A small locker in the flank of a lunar rover is closed by a flat door, and abrasive dust must not get past it. The opening measures 260 × 200 mm with 20 mm corners; the door laps it by 24 mm all round and is held at 2 mm from the wall by six M6 screws, three along each long side, 142 mm apart, in rows 224 mm apart. We need the seal between the two, twice a year.

Six screws on thin sheet can't press a solid rubber seal evenly: it would bulge the door between them. Soft foam closes with little force. At 3 mm free thickness it is squeezed by a third to fill the 2 mm gap, which also evens out a slightly wavy wall.

I use the whole lap, so the seal is a frame of 308 × 248 mm outside, 24 mm wide. The screws pass through the middle of the band, in holes of 7.5 mm. That leaves about 8 mm of foam on either side of each hole, so dust that creeps in along a screw still meets foam.

Cutting the frame in one piece avoids joints at the corners, where strips would leak. A laser cuts it straight from sheet, with no die to pay for.

The model, in FreeCAD:

```python
"""Locker gasket."""

import FreeCAD as App
import Part
from FreeCAD import Vector

COVER_HOLE = 7.5
HATCH_LAP = 24
LOCKER = (260, 200)
NOSE_DOOR = (900, 140)
GASKET_T = 3


def grid(length, width, nx=2, ny=2, at=(0, 0)):
    """Points round the rim of a rectangle."""
    return [(at[0] + length * (i / (nx - 1) - 0.5), at[1] + width * (j / (ny - 1) - 0.5)) for i in range(nx) for j in range(ny) if i in (0, nx - 1) or j in (0, ny - 1)]


def cover_screws(opening, at=(0, 0)):
    """Screws along the two sides of a hatch that run along x."""
    return grid(opening[0] + HATCH_LAP, opening[1] + HATCH_LAP, 7 if opening == NOSE_DOOR else 3, 2, at)


def drill(shape, points, d):
    """Holes through all."""
    return shape.cut([Part.makeCylinder(d / 2, 4000, Vector(x, y, -2000)) for x, y in points])


def rounded_plate(size, r, t):
    """Plate centred on the origin, with its upright edges rounded."""
    length, width = size
    plate = Part.makeBox(length, width, t, Vector(-length / 2, -width / 2, 0))
    return plate.makeFillet(r, [e for e in plate.Edges if e.BoundBox.ZLength > t / 2])


def gasket(outside, inside, screws, t=GASKET_T):
    # drawn free; the cover squeezes foam by a third
    foam = rounded_plate(outside, 12, t).cut(rounded_plate(inside, 20, t))
    return drill(foam, screws, COVER_HOLE)


size = LOCKER
t = GASKET_T

result = gasket([side + 2 * HATCH_LAP for side in size], size, cover_screws(size), t)
Part.show(result)
```
